Front end of a hollow drive shaft in a robot's wrist; it transmits 16 N m at up to 2,000 rpm. All distances run from its front face.

Outside:
- a mitre gear, bore 36, on the first 27 mm; it must neither slip nor creep
- a 40 x 68 x 15 ball bearing at 28 to 43, with a 1 mm shim on either side
- a shaft seal, 48 x 72 x 8, at 51 to 59, with oil in front of it
- from 72 on, the shaft's steel tube, bore 31.75

Inside, a second shaft of 14.3 mm passes through and turns at its own speed. It needs two 12 x 28 x 8 bearings, at 0 to 8 and 44 to 52, and a 14 x 20 x 5 seal at 53 to 58.

Bearings and seals have to run true to each other once the shaft is complete. We build 300 a year.

Nearly every diameter here belongs to a gear, a bearing or a seal, so the part is a stepped sleeve turned from C45, which welds to the tube with preheat and can be hardened where the seal runs.

The outside steps from 36.02 mm for the gear to 40 for the bearing and 48 for the seal. Tapers on both sides of the seal's track lead the lip on. A 31.65 mm spigot, 25 long, centres the tube for the weld. Welding pulls the shaft out of line, so seats, track and bore are ground afterwards.

The gear is a light press fit and is secured by two radial 4 mm dowels, 21.5 mm from the front. Even alone they would see only 16 / (2 x 0.018) = 444 N each, or 35 MPa. Their holes come out between the two inner bearings.

The inner bore is 27.99 mm, because pressing the gear on closes it by about 0.01. Behind the seal it narrows to 17 mm, which clears the inner shaft.

The model, in build123d:

```python
"""Gear stub."""

import math
from collections import namedtuple
from build123d import *

PITCH = {3: 0.5, 4: 0.7, 5: 0.8, 6: 1, 8: 1.25, 10: 1.5, 12: 1.75, 16: 2, 20: 2.5}
BEARINGS = {"6001": (12, 28, 8), "6002": (15, 32, 9), "6801": (12, 21, 5), "6008": (40, 68, 15), "6010": (50, 80, 16), "6909": (45, 68, 12), "6820": (100, 125, 13)}
BIG_BORE, BIG_SEAT, BIG_W = BEARINGS["6008"]
SMALL_RING_TIGHT = 0.02
SMALL_SEAT = BEARINGS["6001"][1] - SMALL_RING_TIGHT
SHIM = 1
LARGE_MITRE, SMALL_MITRE = (2.5, 23), (2.5, 18)  # module, teeth; the large one sits on this part
Seal = namedtuple("Seal", "outside bore width")
FRONT_SEAL = Seal(72, 48, 8)
INNER_SEAL = Seal(20, 14, 5)
STUB_FRONT = 34
GEAR_STUB = (27, 44, 72, 97)
DRIVE_TUBE = (38.1, 3.175)
MITRE_NOSE = 17
STUB_CLOSES = 0.01  # what the gear stub's bore loses when the mitre gear is pressed on
ADD = Mode.ADD
X, Y, Z = Vector(1, 0, 0), Vector(0, 1, 0), Vector(0, 0, 1)
ALONG = {"x": X, "y": Y, "z": Z}
MIDDLE = (0, 0)


def spot(axis, place, height):
    """A point from its height along an axis and its two other coordinates."""
    u, v = place
    return Vector({"x": (height, u, v), "y": (u, height, v), "z": (u, v, height)}[axis])


def facing(point, way, x=None):
    """The place of a piece whose z points along way."""
    way = Vector(way)
    return Plane(Vector(point), x or (X if abs(way.X) < 0.9 else Y).cross(way).cross(way) * -1, way).location


def polygon(corners):
    """Corners are (u, v), or (u, v, radius)."""
    corners = [c for k, c in enumerate(corners) if c[:2] != corners[k - 1][:2]]
    with BuildSketch(mode=Mode.PRIVATE) as sketch:
        turn = sum(a[0] * b[1] - b[0] * a[1] for a, b in zip(corners, [*corners[1:], corners[0]]))
        Polygon(*[c[:2] for c in corners][::1 if turn > 0 else -1], align=None)
        for u, v, radius in (c for c in corners if len(c) == 3 and c[2]):
            fillet(sketch.vertices().sort_by_distance((u, v, 0))[0], radius)
    return sketch.sketch


def spin(axis, profile, centre=MIDDLE, mode=ADD):
    """Revolves a profile of (diameter, height) or (diameter, height, radius) about an axis."""
    origin, out = spot(axis, centre, 0), Y if axis == "x" else X
    sketch = polygon([(p[0] / 2, *p[1:]) for p in profile])
    return revolve(Plane(origin, out, out.cross(ALONG[axis])) * sketch, Axis(origin, ALONG[axis]), mode=mode)


def stepped(*steps, ease=0.5, inside=False):
    """One side of a turned profile from (diameter, from, to) steps; each edge that stands out is chamfered."""
    points, out = [], -1 if inside else 1
    for k, (d, a, b) in enumerate(steps):
        way = math.copysign(ease, b - a)
        first, last = (d > 0 and (n in (-1, len(steps)) or (steps[n][0] - d) * out < -3 * ease) for n in (k - 1, k + 1))
        points += [(d - 2 * ease * out, a), (d, a + way)] if first else [(d, a)]
        points += [(d, b - way), (d - 2 * ease * out, b)] if last else [(d, b)]
    return points


Turned = namedtuple("Turned", "outside inside", defaults=(None,))  # both from the low end to the high end


def turn(shape):
    inside = shape.inside or [(0, shape.outside[0][1]), (0, shape.outside[-1][1])]
    spin("z", [*shape.outside, *inside[::-1]])


Holes = namedtuple("Holes", "points way d depth kind through head sink", defaults=("drill", True, None, None))


def holes(axis, places, height, way, d, depth, **more):
    """A set of holes from a face at this height; way is 1 or -1 along the axis."""
    return Holes([spot(axis, p, height) for p in places], ALONG[axis] * way, d, depth, **more)


def reamed(axis, places, height, way, d, depth, through=False):
    return holes(axis, places, height, way, d, depth, kind="ream", through=through)


def ream_drill(d):
    return d - (0.2 if d <= 13 else 0.5)


def drill(*sets):
    for h in sets:
        with Locations(*[facing(p, -h.way) for p in h.points]):
            if h.head:
                CounterBoreHole(h.d / 2, h.head[0] / 2, h.head[1], h.depth)
            elif h.sink:
                CounterSinkHole(h.d / 2, h.sink / 2, h.depth, 90)
            else:
                Hole(h.d / 2, h.depth + h.through)
            if h.kind == "tap" and not h.through:
                Hole((h.d - PITCH[h.d]) / 2, h.depth + 2 * PITCH[h.d])
            if h.kind == "ream" and not h.through:
                Hole(ream_drill(h.d) / 2, h.depth + 1)


def turned(shape, *sets):
    with BuildPart() as part:
        turn(shape)
        drill(*sets)
    return part.part


MITRE_HUB = {LARGE_MITRE: (BEARINGS["6909"][0], 26.5, STUB_FRONT + GEAR_STUB[0]), SMALL_MITRE: (24, MITRE_NOSE, STUB_FRONT - SHIM)}  # diameter; front and back from the cone's apex
MITRE_SEAT = 36
MITRE_TIGHT = 0.02


def mitre_pins(d):
    """Two radial dowels, from a round of this diameter."""
    return [reamed("x", [(0, MITRE_HUB[LARGE_MITRE][2] - 5.5)], side * d / 2, -side, 4, (d - BEARINGS["6001"][1]) / 2 + 0.5, through=True) for side in (1, -1)]


TUBE_ID = DRIVE_TUBE[0] - 2 * DRIVE_TUBE[1]
PAIR_DEPTH = 52
SEAL_DEPTH = PAIR_DEPTH + INNER_SEAL.width + 1


def stub_shape(nose, steps, seat):
    """The welded tube is straightened, and nose, journal, seal track and bore are then ground true at both ends. Tapers lead the seal's lip onto its track."""
    track = [(FRONT_SEAL.bore - 3, steps[1]), (FRONT_SEAL.bore, steps[1] + 3), (FRONT_SEAL.bore, steps[2] - 3), (FRONT_SEAL.bore - 3, steps[2])]
    return Turned([*stepped((nose, 0, steps[0]), (BIG_BORE, *steps[:2]))[:-2], (BIG_BORE, steps[1]), *track, (TUBE_ID - 0.1, steps[2]), *stepped((TUBE_ID - 0.1, *steps[2:]))[2:]],
                  stepped((seat, 0, PAIR_DEPTH), (INNER_SEAL.outside, PAIR_DEPTH, SEAL_DEPTH), (17, SEAL_DEPTH, steps[3]), inside=True, ease=0.3))


GEAR_STUB_SEAT = SMALL_SEAT + STUB_CLOSES
GEAR_STUB_SHAPE = stub_shape(MITRE_SEAT + MITRE_TIGHT, GEAR_STUB, GEAR_STUB_SEAT)
STUB_PINS = [h._replace(points=[h.points[0] - Z * STUB_FRONT]) for h in mitre_pins(MITRE_SEAT)]

result = turned(GEAR_STUB_SHAPE, *STUB_PINS)
```
